One layer of a stepper motor's stationary core, which is 22 mm long. All positions are from the shaft's axis.

- Rotor: 32 mm across, 50 teeth at 7.2°, each about 0.86 mm wide; the radial gap is 0.05 mm.
- Two phases share eight coils at 45°. One step is a quarter of a tooth pitch.
- Each coil: 36 turns of 0.53 mm wire at 2 A, laid by a needle from the bore, over insulation 1 mm thick.
- Outside: within a 56.4 mm square. Machine screws at (±23.57, ±23.57) need 4.4 mm of free radius.
- Clamp screws M2.5 pass at (±16, ±25.5).
- Layers must hold together as a block before clamping, and the flux alternates at up to 830 Hz.
- 43 in each motor: 2.15 million a year. The 44th layer is a separate end sheet, with holes that take the last pegs.

Reversing flux calls for thin, insulated steel, and millions a year call for a progressive die: M400-50A, 0.5 mm thick. Punched sheets don't line up well enough for a 0.05 mm gap, so the bore is honed once they are a block. The die punches it at 32.06 mm and honing opens it to 32.1, which trues up sheets that sit as much as 0.02 mm off centre. Punched at 32.1, such a sheet would keep a gap of 0.07 mm on one side, with nothing there to hone. The end sheet is honed in the same block, so its designer is asked for the same 32.06 mm bore.

Each of the eight poles has six teeth at the rotor's 7.2° pitch. As 45 / 7.2 = 6.25, neighbouring poles sit a quarter pitch apart, which is the step asked for. The gaps between teeth are 1.15 wide and, once the bore is honed, 0.7 deep.

Poles are 6.5 mm wide. Their flux splits two ways, so the yoke behind them is 3 mm at the flats, close to half. The slot runs from 18 to 25.2 mm from the axis, which leaves 5 mm for nine wires side by side after insulation. Its 1.7 mm mouth lets the needle through.

Corners are cut back to 18.8 mm with a 5.5 mm hollow for the machine screws. Four pegs, 1.5 across and 0.25 high, press into pits 0.02 smaller in the next sheet and hold the block together.

The model, in CadQuery:

```python
"""Stator lamination."""

import math
import cadquery as cq

FRAME = 56.4
CORNER_AT = 18.8  # from the axis to the walls of the corner reliefs
CORNER_HOLLOW_R = 5.5  # clears the cap head or nut of an M5 machine screw
CORNER_LOBE_R = 2
TIE_X, TIE_Y = 32, 51
TIE_HOLE_D = 2.9
SHEET_T = 0.5
ROTOR_D = 32
AIR_GAP = 0.05
HONING_STOCK = 0.02  # a side, for sheets that sit off centre in the block
ROTOR_TEETH = 50
POLES = 8
POLE_TEETH = 6
TOOTH_GAP_W = 1.15  # leaves teeth of 0.43 of the pitch
TOOTH_GAP_DEPTH = 0.7
POLE_W = 6.5
SHOE_BACK = 18  # leaves a neck of 1.9 that feeds the outer teeth
SHOE_TIP_T = 1.5
SHOE_FLAT_W = 10.4
YOKE_AT = 25.2
SLOT_MOUTH_W = 1.7
SLOT_CORNER_R = 0.5
PEG_D, PEG_H, PEG_GRIP = 1.5, 0.25, 0.02  # half-sheared interlocks
TOOTH_PITCH = 360 / ROTOR_TEETH
POLE_PITCH = 360 / POLES
HALF_POLE = math.radians(POLE_PITCH / 2)
BORE_D = ROTOR_D + 2 * AIR_GAP  # once honed; teeth and slots are set out from it
PUNCHED_BORE_D = BORE_D - 2 * HONING_STOCK
TIE_SPOTS = [(x * TIE_X / 2, y * TIE_Y / 2) for x, y in ((1, 1), (-1, 1), (-1, -1), (1, -1))]
STATOR_PEG_SPOTS = [(y, x) for x, y in TIE_SPOTS]


def polar(r, angle):
    return r * math.cos(math.radians(angle)), r * math.sin(math.radians(angle))


def turned(point, angle):
    return polar(math.hypot(*point), math.degrees(math.atan2(point[1], point[0])) + angle)


POLE_ANGLES = [POLE_PITCH * k for k in range(POLES)]


def rounded_plate(corners):
    """A plate of the sheet's thickness, from corners given as x, y and radius."""
    plate = cq.Workplane("XY").polyline([c[:2] for c in corners]).close().extrude(SHEET_T)
    for x, y, r in corners:
        plate = plate.edges(cq.selectors.NearestToPointSelector((x, y, SHEET_T / 2))).fillet(r)
    return plate


def body_corners():
    """The square with its four corner reliefs."""
    quarter = [((FRAME / 2, CORNER_AT), CORNER_LOBE_R), ((CORNER_AT, CORNER_AT), CORNER_HOLLOW_R), ((CORNER_AT, FRAME / 2), CORNER_LOBE_R)]
    return [(*turned(p, 90 * k), r) for k in range(4) for p, r in quarter]


def mirrored_about_slot(half):
    """Corners beside the pole on +x, and their mirror images beside the next pole."""
    return half + [(*turned((x, -y), POLE_PITCH), r) for x, y, r in reversed(half)]


def slot_corners():
    """One winding slot with its mouth, which runs out into the bore."""
    mouth = [(*turned((r, -SLOT_MOUTH_W / 2), POLE_PITCH / 2), 0.3) for r in (BORE_D / 2 - 1, BORE_D / 2 + SHOE_TIP_T)]
    walls = [(SHOE_BACK, SHOE_FLAT_W / 2), (SHOE_BACK, POLE_W / 2), (YOKE_AT, POLE_W / 2)]
    corners = mirrored_about_slot(mouth + [(*p, SLOT_CORNER_R) for p in walls])
    yoke_corner = (*polar(YOKE_AT / math.cos(HALF_POLE), POLE_PITCH / 2), SLOT_CORNER_R)
    return corners[:5] + [yoke_corner] + corners[5:]


def tooth_gaps():
    """The round-ended gaps between the teeth of the pole on +x."""
    root = BORE_D / 2 + TOOTH_GAP_DEPTH - TOOTH_GAP_W / 2
    mouth = BORE_D / 2 - TOOTH_GAP_W / 2
    return (
        cq.Workplane("XY")
        .polarArray((root + mouth) / 2, TOOTH_PITCH * (1 - POLE_TEETH / 2), TOOTH_PITCH, POLE_TEETH - 1, fill=False)
        .slot2D(root - mouth + TOOTH_GAP_W, TOOTH_GAP_W)
        .extrude(SHEET_T)
    )


bore = cq.Workplane("XY").circle(PUNCHED_BORE_D / 2).extrude(SHEET_T)
tie_holes = cq.Workplane("XY").pushPoints(TIE_SPOTS).circle(TIE_HOLE_D / 2).extrude(SHEET_T)
sheet = rounded_plate(body_corners()).cut(bore).cut(tie_holes)

slot = rounded_plate(slot_corners())
gaps = tooth_gaps()
for angle in POLE_ANGLES:
    sheet = sheet.cut(slot.rotate((0, 0, 0), (0, 0, 1), angle))
    sheet = sheet.cut(gaps.rotate((0, 0, 0), (0, 0, 1), angle))

peg_hollows = cq.Workplane("XY").pushPoints(STATOR_PEG_SPOTS).circle((PEG_D - PEG_GRIP) / 2).extrude(PEG_H)
pegs = cq.Workplane("XY").workplane(offset=SHEET_T).pushPoints(STATOR_PEG_SPOTS).circle(PEG_D / 2).extrude(PEG_H)

result = sheet.cut(peg_hollows).union(pegs)
```
